Above the left wheels of an inspection robot, a panel must cover the shell's lower side and shield its edge seal from splash and knocks; the shop makes 60 a year, and its deburring tumbler takes nothing longer than 300 mm. Taking x forward and y left of the mast's axis and z up from the floor, the shell's side leans from y 268 at z 508 to y 273 at z 411, where it stands on a ledge that ends at y 275, z 405. Support blocks, to be shaped to the panel, offer pilot holes from below at x -353, -90 and 172, y 295, z 410; the tyres' tops are at z 340, the hub caps reach y 325, a lamp lens begins at x -398 and the headlamp's frame at x 307, and people will brush against the panel.

The panel takes knocks that would crack thin plastic, so it is 2 mm 5052 sheet, laser cut, bent twice and powder coated.

Its section has three flats. A return at z 408 reaches in to y 276, just outside the ledge, and hides the seal. A skirt stands at y 315, inside the hub caps, so the panel doesn't widen the robot. A slope then leans in and ends just short of the shell at z 505.

The three 4.5 mm screw holes are in the return and face down. The screws are out of sight, yet there is over 60 mm above the tyres for a short key. Both ends are cut on a slant, so that one flat cap can close each.

At 642 mm the panel won't go in the tumbler. Its outer edges get a 0.3 mm chamfer on the router; the inner ones lie against shell and caps, where no hand reaches. A slanted slot, 28 by 6 mm, sits near the front.

CAD program (FreeCAD, mm):

```python
"""Side panel left."""

import math
import FreeCAD as App
import Part
from FreeCAD import Vector

PANEL_T = 2
EDGE_BREAK = 0.3  # on the cut edges of sheet that a hand meets
SIDE_SKIN = ((276, 408), (315, 408), (315, 460), (271, 505))
SIDE_FRONT, SIDE_REAR = (245, 207, 181, 202), (-393, -362, -362, -397)  # where each corner of SIDE_SKIN ends
RIB_X = (-353, -90, 172)
PANEL_SLOT = (162, 440, 28, 6, -56)  # x, z, length, width, slant
CLEAR = {3: 3.4, 4: 4.5, 5: 5.5, 6: 6.6, 8: 9}
X, Y, Z = Vector(1, 0, 0), Vector(0, 1, 0), Vector(0, 0, 1)


def outline(corners, height=0):
    """A face through corners (u, v), or (u, v, radius) where they are rounded."""
    points, arcs, spans = [Vector(c[0], c[1], height) for c in corners], [], []
    for k, (p, c) in enumerate(zip(points, corners)):
        radius = c[2] if len(c) > 2 else 0
        if not radius:
            spans.append((p, p))
            arcs.append(None)
            continue
        a = (points[k - 1] - p).normalize()
        b = (points[(k + 1) % len(points)] - p).normalize()
        half = a.getAngle(b) / 2
        back = radius / math.tan(half)
        middle = p + (a + b).normalize() * (radius / math.sin(half) - radius)
        spans.append((p + a * back, p + b * back))
        arcs.append(Part.Arc(spans[-1][0], middle, spans[-1][1]).toShape())
    edges = []
    for k, arc in enumerate(arcs):
        if arc:
            edges.append(arc)
        edges.append(Part.LineSegment(spans[k][1], spans[(k + 1) % len(spans)][0]).toShape())
    return Part.Face(Part.Wire(edges))


def bent(skin, t):
    """The section of a sheet bent to an inside radius of t. The metal lies left of the line `skin`."""
    ways = [(Vector(*b, 0) - Vector(*a, 0)).normalize() for a, b in zip(skin, skin[1:])]
    near, far = [], []
    for k, p in enumerate(skin):
        u, v = ways[max(k - 1, 0)], ways[min(k, len(ways) - 1)]
        across = Z.cross(u + v) * (t / (1 + u.dot(v)))
        radii = (2 * t, t) if 0 < k < len(skin) - 1 else (0, 0)
        near.append((p[0], p[1], radii[0]))
        far.append((p[0] + across.x, p[1] + across.y, radii[1]))
    return near + far[::-1]


def prism(corners, start, end, place=App.Placement()):
    """Extrudes an outline from start to end along its plane's normal."""
    solid = outline(corners, start).extrude(Vector(0, 0, end - start))
    solid.Placement = place
    return solid


def keyway(length, width, start, end):
    """A round-ended slot that lies along x."""
    r = width / 2
    a = length / 2 - r
    face = Part.Face(Part.Wire([
        Part.LineSegment(Vector(-a, -r, start), Vector(a, -r, start)).toShape(),
        Part.Arc(Vector(a, -r, start), Vector(a + r, 0, start), Vector(a, r, start)).toShape(),
        Part.LineSegment(Vector(a, r, start), Vector(-a, r, start)).toShape(),
        Part.Arc(Vector(-a, r, start), Vector(-a - r, 0, start), Vector(-a, -r, start)).toShape(),
    ]))
    return face.extrude(Vector(0, 0, end - start))


SIDE_VIEW = App.Placement(Vector(0, 0, 0), App.Rotation(X, Z, -Y))  # normal -y
END_VIEW = App.Placement(Vector(0, 0, 0), App.Rotation(Y, Z, X))  # normal +x


def side_panel_blank():
    """The panel over the wheels: a return, a skirt and a slope, each cut off on a slant."""
    (y0, z0), (y1, _), (_, z2), (y3, z3) = SIDE_SKIN
    way = Vector(0, y3 - y1, z3 - z2)
    slope = App.Placement(Vector(0, y1, z2), App.Rotation(X, way, X.cross(way)))
    bend = 2 * PANEL_T + 1
    panel = prism(bent(SIDE_SKIN, PANEL_T), min(SIDE_REAR), max(SIDE_FRONT), END_VIEW)
    for (x0, x1, x2, x3), far in ((SIDE_FRONT, 300), (SIDE_REAR, -450)):
        panel = panel.cut(prism([(x0, y0), (x1, y1 - bend), (x1, y1 + 1), (far, y1 + 1), (far, y0)], z0 - 1, z0 + bend))
        panel = panel.cut(prism([(x1, z0), (x1, z0 + bend), (x2, z2 - bend), (x2, z2 + 2), (far, z2 + 2), (far, z0)], -y1 - 1, bend - y1, SIDE_VIEW))
        panel = panel.cut(prism([(x2, 0), (x2, bend), (x3, way.Length), (far, way.Length), (far, 0)], -bend, bend, slope))
    for x in RIB_X:
        panel = panel.cut(Part.makeCylinder(CLEAR[4] / 2, PANEL_T + 2, Vector(x, 295, z0 - 1)))
    x, z, length, width, slant = PANEL_SLOT
    slot = keyway(length, width, -PANEL_T - 1, 2)
    slot.Placement = App.Placement(Vector(x, y1, z), App.Rotation(X, -Z, Y) * App.Rotation(Z, -slant))
    return panel.cut(slot).removeSplitter()


def outer_edges(sheet):
    """The cut edges of the sheet's outline and of its slot, on the outer side."""
    (_, z0), (y1, _), (_, z2), (y3, z3) = SIDE_SKIN
    out = Vector(0, z3 - z2, y1 - y3).normalize()  # of the slope

    def on_skin(p):
        return min(abs(p.z - z0), abs(p.y - y1), abs((p - Vector(0, y1, z2)).dot(out))) < 1e-4

    found = []
    for edge in sheet.Edges:
        if len(edge.Vertexes) < 2 or not all(on_skin(v.Point) for v in edge.Vertexes):
            continue  # a screw hole, or not on the outer side
        if edge.BoundBox.XLength > 500 and edge.CenterOfMass.y > 300:
            continue  # where a bend begins or ends
        found.append(edge)
    return found


def make_side_panel_left():
    panel = side_panel_blank()
    return panel.makeChamfer(EDGE_BREAK, outer_edges(panel))  # its inner edges lie against the end caps and the shell


result = make_side_panel_left()
Part.show(result)
```
